An unmanned aircraft's main fuel tank needs a support near its front end, inside a thin plastic fuselage; 12 are needed a year. With heights z from the ground and y from the centre plane, the tank's floor lies at z 364 and its flanks at y ±116, with 42 mm corner radii; two 15 mm square longerons run above the support with their undersides at z 396, centred on y ±126; and the fuselage's inner wall lies at z 332 on the keel and y ±144 at z 396. The full tank presses down with about 550 N in a 3.8 g pull-up, and cables up to 7.5 mm thick pass below it at z 350, spread over y ±60; none runs from 13 to 42 mm left or from 32 to 58 mm right of the centre plane.

The support has to fill an odd gap between tank, longerons and shell, and the load is small. A flat plate does that, so I laser-cut it from 9 mm birch plywood, which glues well to all three.

The upper edge is a trough that follows the tank's floor and corner radii with 0.1 mm for glue. Its two horns end under the longerons. Hung from those alone, 275 N a side on 15 x 9 mm would put 2 MPa of tension on the glue, too much for plywood's edge. The outer edge therefore follows the shell and is bonded to it as well; some 360 mm of rim brings the average down to about 0.17 MPa.

A slot of 134 x 14 mm lets the cables through. It ends at y ±67, before the tank's corner radii begin at ±74, so full-height wood stands under the corners. Only 7 mm is left above the slot. Over an open slot that strip would be too weak: with 550 N spread over the trough's 232 mm, a span of 134 mm would bend it at about 50 MPa, and birch plywood breaks at about 40. Two posts 10 mm wide therefore stand in the slot, centred 27 mm left and 45 mm right of the centre plane, where no cable runs, and pass the load down to the rim that is glued to the shell. The longest span is 62 mm, and the bending about 11 MPa.

CAD program (CadQuery, mm):

```python
"""Tank cradle, drawn flat: x is the brief's y, toward the right wing, y is its height z, and the thickness runs aft along z."""

import math
import cadquery as cq

POD_ROWS = [  # x, half width, keel, crown, fullness of the section
    (0, 6, 375, 389, 2), (10, 25, 354, 416, 2.1), (30, 42, 337, 442, 2.3), (70, 63, 325, 475, 2.6), (120, 80, 321, 505, 2.9),
    (175, 94, 319, 532, 3.2), (260, 109, 317, 565, 3.7), (400, 126, 316, 609, 4.5), (570, 139, 316, 650, 5.3), (760, 147, 319, 683, 6),
    (940, 151, 323, 707, 6.5), (1130, 152, 327, 724, 7), (1300, 152, 331, 734, 7), (1600, 152, 337, 748, 7), (1850, 150, 341, 746, 6.5),
    (2080, 143, 346, 731, 6)]
POD_WALL = 2.5
POD_DRAFT = 0.03  # slope of crown, keel and sides away from the partings
BOND = 0.1
PLY = 9
CRADLE_X = 1230
PAYLOAD_TRAY_Z = 411
LONGERON = 15
TANK_HALF_WIDTH = 116
TANK_RADIUS = 42
MAIN_TANK_Z = (364, 642)
LOOM_Z = 350
LOOM_SLOT = (108, 14)
BRAKE_LANE = 60
LOOM_WAYS = ((-BRAKE_LANE - 7, -32), (-22, 40), (50, BRAKE_LANE + 7))  # the slot's openings, from and to; the posts between them hold up the strip under the tank


def polar(radius, degrees):
    return radius * math.cos(math.radians(degrees)), radius * math.sin(math.radians(degrees))


def steps(start, end, count):
    return [start + (end - start) * k / count for k in range(count + 1)]


def row_at(rows, x):
    """The sizes at x, on a smooth curve through the rows."""
    k = min(max(sum(r[0] <= x for r in rows) - 1, 0), len(rows) - 2)
    a, b = rows[k], rows[k + 1]
    h = b[0] - a[0]
    t = (x - a[0]) / h

    def slope(n, i):
        before, here, after = rows[max(n - 1, 0)], rows[n], rows[min(n + 1, len(rows) - 1)]
        if here is before or here is after:
            return (after[i] - before[i]) / (after[0] - before[0])
        p, q = (here[i] - before[i]) / (here[0] - before[0]), (after[i] - here[i]) / (after[0] - here[0])
        return 2 * p * q / (p + q) if p * q > 0 else 0

    return [(1 + 2 * t) * (1 - t) ** 2 * a[i] + t * (1 - t) ** 2 * h * slope(k, i) + t * t * (3 - 2 * t) * b[i] + t * t * (t - 1) * h * slope(k + 1, i) for i in range(1, len(a))]


def hull_surface(rows, x, angle):
    """A point on the right side of a hull; the angle runs from -90 at the keel to 90 at the crown."""
    half, keel, crown, power = row_at(rows, x)
    c, s = polar(1, angle)
    r = (abs(c) ** power + abs(s) ** power) ** (-1 / power)
    high = (crown - keel) / 2
    return cq.Vector(x, (half - POD_DRAFT * high * r * abs(s)) * r * c, keel + high + (high - POD_DRAFT * half * r * abs(c)) * r * s)


def hull_normal(rows, x, angle):
    angle = min(max(angle, -89), 89)
    along = hull_surface(rows, x + 1, angle) - hull_surface(rows, max(x - 1, rows[0][0]), angle)
    return (hull_surface(rows, x, angle + 0.5) - hull_surface(rows, x, angle - 0.5)).cross(along).normalized()


def hull_point(rows, x, angle, inset=0):
    """The point in the same section that lies `inset` under the surface."""
    point, n = hull_surface(rows, x, angle), hull_normal(rows, x, angle)
    point = point - cq.Vector(0, n.y, n.z) * (inset / (n.y ** 2 + n.z ** 2))
    return cq.Vector(x, 0, point.z) if abs(angle) == 90 else point


def frame_face(x, thick=PLY):
    """The pod's inside at the narrower face of a frame."""
    halves = [[hull_point(POD_ROWS, at, angle, POD_WALL + BOND + 0.03) for angle in steps(-90, 90, 24)] for at in (x, x + thick)]
    middle = sum(p.z for p in halves[0]) / 25
    points = [min(pair, key=lambda p: math.hypot(p.y, p.z - middle)) for pair in zip(*halves)]
    right = [(p.y, p.z) for p in points]
    left = [(-p.y, p.z) for p in reversed(points)]
    return (
        cq.Workplane("XY")
        .spline(right, parameters=list(range(25)))
        .spline(left, parameters=list(range(25)))
        .close()
    )


def window(y, z, width, height, radius=15):
    return (
        cq.Workplane("XY", origin=(y, z, 0))
        .box(width, height, PLY, centered=(True, True, False))
        .edges("|Z")
        .fillet(min(radius, width / 2 - 0.5, height / 2 - 0.5))
    )


def cradle(x, floor):
    """A low frame that carries a tank and is glued to the longerons' undersides."""
    above = cq.Workplane("XY", origin=(0, PAYLOAD_TRAY_Z - LONGERON - BOND, 0)).box(400, 400, PLY, centered=(True, False, False))
    return (
        frame_face(x)
        .extrude(PLY)
        .cut(above)
        .cut(window(0, floor + 100, 2 * (TANK_HALF_WIDTH + BOND), 2 * (100 + BOND), TANK_RADIUS + BOND))
    )


plate = cradle(CRADLE_X, MAIN_TANK_Z[0])
for start, end in LOOM_WAYS:
    plate = plate.cut(window((start + end) / 2, LOOM_Z, end - start, LOOM_SLOT[1]))

result = plate
```
